Case for the worm drive of a wrist trainer. Datum: output axis; y runs back from the front bearing's front face, z is up.
- Output: 6002 bearing (32 x 9) at y = 0. The rear one sits in a lid with a 56 mm spigot, 8 long, seating at y = 52; M4 at (x, z) = (-37, 31), (25, 27), (26, -21), (-37, -6).
- Wheel 53 mm across and clutch 51 mm, from y = 11 back. A 20 mm spacer passes out in front.
- Worm, 18 mm across, along x at y = 31, z = -33. 608 bearing at x = -26 to -19; flanged F608 (flange 25 x 1.5) ending at x = 33, under a retainer with two M3 at ±16.5 in y.
- Motor flange at x = -44: spigot 38 x 2, four M4 at ±16.5.
- Sole plate at z = -54: M4 at x = -14 and 10, y = 12 and 46.
- Worm thrust 270 N both ways; front bearing 460 N. Greased. 100 a year.

Two shafts have to cross 33 mm apart and stay aligned, so I mill the case from one 6061-T6 block, 77 x 55 x 92 mm.

Everything on the output axis is cut from the lid side: the 56 mm room, the 32 mm bearing seat and a 27 mm opening. The lid's spigot enters the same 56 mm bore, which lines up the rear bearing. A 3 mm lip holds the front one. The room clears the wheel by 1.5 mm.

The worm gets one plain 22 mm bore right through. Both its bearings then share an axis, and the 18 mm worm can be screwed in from the end. A recess takes the F608's flange, which carries the 270 N both ways under its retainer; the other bearing floats.

The recess for the motor's spigot is 2.3 mm deep against 2, so the flange seats on the face alone. All screws go into blind threads, which keeps the grease in.

CAD program (OpenSCAD, mm):

```openscad
/*
Gear case. The worm has one plain bore: its far bearing is held by its flange, and the near one floats.

The front bearing's front face, the brief's y = 0, lies at y = 11 here; x and z are the brief's.
*/

$fn = 96;

PITCH = [[2, 0.4], [3, 0.5], [4, 0.7], [5, 0.8], [6, 1], [8, 1.25], [10, 1.5], [12, 1.75]];
CORE = [[2, 1.6], [3, 2.5], [4, 3.3], [5, 4.2], [6, 5], [8, 6.8], [10, 8.5], [12, 10.2]];
LEAD_IN = 0.5;
HOUSING_FLOOR = -63;
HOUSING_WALL = 3;
CHASSIS_T = 6;
CHASSIS_Z = HOUSING_FLOOR + HOUSING_WALL;
MODULE = 1;
TEETH = 50;
WORM_D = 16;
WORM_Y = 42;
WORM_Z = -(TEETH * MODULE + WORM_D) / 2;
CASE_X = [-44, 33];
CASE_Y = [8, 63];
CASE_Z = [CHASSIS_Z + CHASSIS_T, 38];
CASE_R = [3, 8, 14, 6];
CASE_ROOM_D = 56;
CASE_ROOM_Y = 21;
LID_SCREWS = [[-37, 31], [25, 27], [26, -21], [-37, -6]];
CASE_SCREWS = [for (x = [-14, 10], y = [23, 57]) [x, y]];
MAIN_BEARING = [15, 32, 9, 20.4];  // 6002
WORM_BEARING = [8, 22, 7, 12.5];  // 608
BEARING_FLANGE = [25, 1.5];  // the flange of an F608
MAIN_SEAT = MAIN_BEARING[1];
FRONT_BEARING_Y = 11;
BEARING_LIP_D = 27;
FLANGE_RECESS = 2.3;
FLANGE_PILOT_D = 38;
FLANGE_SCREW = 16.5;
RETAINER_SCREW = 16.5;
FLANGE_SCREWS = [for (i = [-1, 1], j = [-1, 1]) [i * FLANGE_SCREW, j * FLANGE_SCREW]];
eps = 0.01;

// Each of these puts z = 0 on a face, with +z into the case.
module from_rear(y = CASE_Y[1]) {
    translate([0, y, 0]) rotate([90, 0, 0]) children();
}

module from_left(x = CASE_X[0]) {
    translate([x, WORM_Y, WORM_Z]) rotate([90, 0, 90]) children();
}

module from_right(x = CASE_X[1]) {
    translate([x, WORM_Y, WORM_Z]) rotate([90, 0, -90]) children();
}

module at(points) {
    for (p = points) translate(p) children();
}

module hole(d, depth) {
    translate([0, 0, -eps]) cylinder(d = d, h = depth + eps);
}

// A blind thread, with the core hole two pitches deeper.
module tapped(d, depth) {
    hole(d, depth);
    hole(lookup(d, CORE), depth + 2 * lookup(d, PITCH));
}

// A 90 degree countersink or lead-in on a hole of diameter d.
module mouth(d, size = LEAD_IN) {
    translate([0, 0, -eps])
        cylinder(r1 = d / 2 + size + eps, r2 = d / 2 - eps, h = size + 2 * eps);
}

module case_plan() {
    hull() {
        translate([CASE_X[0] + CASE_R[0], CASE_Z[0] + CASE_R[0]]) circle(CASE_R[0]);
        translate([CASE_X[1] - CASE_R[1], CASE_Z[0] + CASE_R[1]]) circle(CASE_R[1]);
        translate([CASE_X[1] - CASE_R[2], CASE_Z[1] - CASE_R[2]]) circle(CASE_R[2]);
        translate([CASE_X[0] + CASE_R[3], CASE_Z[1] - CASE_R[3]]) circle(CASE_R[3]);
    }
}

difference() {
    from_rear() linear_extrude(CASE_Y[1] - CASE_Y[0]) case_plan();

    from_rear() {
        hole(CASE_ROOM_D, CASE_Y[1] - CASE_ROOM_Y);
        hole(MAIN_SEAT, CASE_Y[1] - FRONT_BEARING_Y);
        hole(BEARING_LIP_D, CASE_Y[1] - CASE_Y[0] + eps);
        mouth(CASE_ROOM_D);
    }
    from_rear(CASE_ROOM_Y) mouth(MAIN_SEAT);

    from_left() {
        hole(WORM_BEARING[1], CASE_X[1] - CASE_X[0] + eps);
        hole(FLANGE_PILOT_D, FLANGE_RECESS);
    }
    from_right() hole(BEARING_FLANGE[0] + 0.5, BEARING_FLANGE[1]);
    from_left(CASE_X[0] + FLANGE_RECESS) mouth(WORM_BEARING[1]);
    from_right(CASE_X[1] - BEARING_FLANGE[1]) mouth(WORM_BEARING[1], 0.3);

    from_rear() at(LID_SCREWS) tapped(4, 7.5);
    from_left() at(FLANGE_SCREWS) tapped(4, 8.5);
    translate([0, 0, CASE_Z[0]]) at(CASE_SCREWS) tapped(4, 7.5);
    from_right() at([for (s = [-1, 1]) [s * RETAINER_SCREW, 0]]) tapped(3, 7);
}
```
